An acoustic modem has to stand upright just off the stern deck of an underwater vehicle, and come off quickly, since it blocks the way to a door. This part holds it. The modem's axis is the datum.
- Modem: smooth body 90 mm in diameter, with a collar of 112 mm higher up whose flat underside may rest on the holder. It weighs 4 kg in air.
- Deck: 6 mm aluminium plate; its edge is 47 mm from the axis. Two M6 holes lie 62 mm from the axis, 17 mm to each side.
- The modem must not slip or turn when the vehicle is hoisted; allow three times its weight.
- Sea water; the deck's zincs should protect the holder too.
- The yearly need is 2.

The modem's collar can carry its weight, so the holder only needs a flat top and a hollow to steady the body. I make it a block, milled from 6061 flat bar, with a seat of 45 mm radius. A worm-drive hose clip round block and modem pulls the two together, and one screw frees it.

The block is 60 mm wide and 15 mm thick, which gives a 12 mm clip band room between deck and collar. Its back corners are rounded to 8 mm, so the band runs round them without a kink. The horns stop 36 mm from the axis, with blunt tips 3 mm wide; the seat holds about 74 degrees of the body.

It reaches back to 73 mm from the axis, behind the deck's two holes. The screw heads there clear the collar by about 3 mm.

Three times 4 kg is 118 N, 47 mm beyond the deck's edge. The screws are 15 mm behind that edge, so they pull with 118 x 47 / 15 / 2 = 185 N each, which is little for M6. The metal stays bare, so it shares the deck's zincs.

CAD program (CadQuery, mm):

```python
"""Modem cradle."""

import math
import cadquery as cq

CLEAR = {3: 3.4, 4: 4.5, 5: 5.5, 6: 6.6, 8: 9}  # clearance holes, ISO 273
MODEM_Y = 314
MODEM_D = 90
CRADLE_T, CRADLE_W, CRADLE_BACK, CRADLE_BOLT_X, CRADLE_BOLT_Y, CRADLE_R = 15, 60, 241, 17, 252, 8
SIDES = (-1, 1)

centre = MODEM_Y
d = MODEM_D
back = CRADLE_BACK - centre
front = -math.sqrt(d * d / 4 - (CRADLE_W / 2 - 3) ** 2)

result = (
    cq.Workplane("XY", origin=(0, back, 0))
    .box(CRADLE_W, front - back, CRADLE_T, centered=(True, False, False))
    .edges("|Z and <Y")
    .fillet(CRADLE_R)
    .faces(">Z")
    .workplane(origin=(0, 0, 0))
    .circle(d / 2)
    .cutThruAll()
    .pushPoints([(s * CRADLE_BOLT_X, CRADLE_BOLT_Y - centre) for s in SIDES])
    .hole(CLEAR[6])
)
```
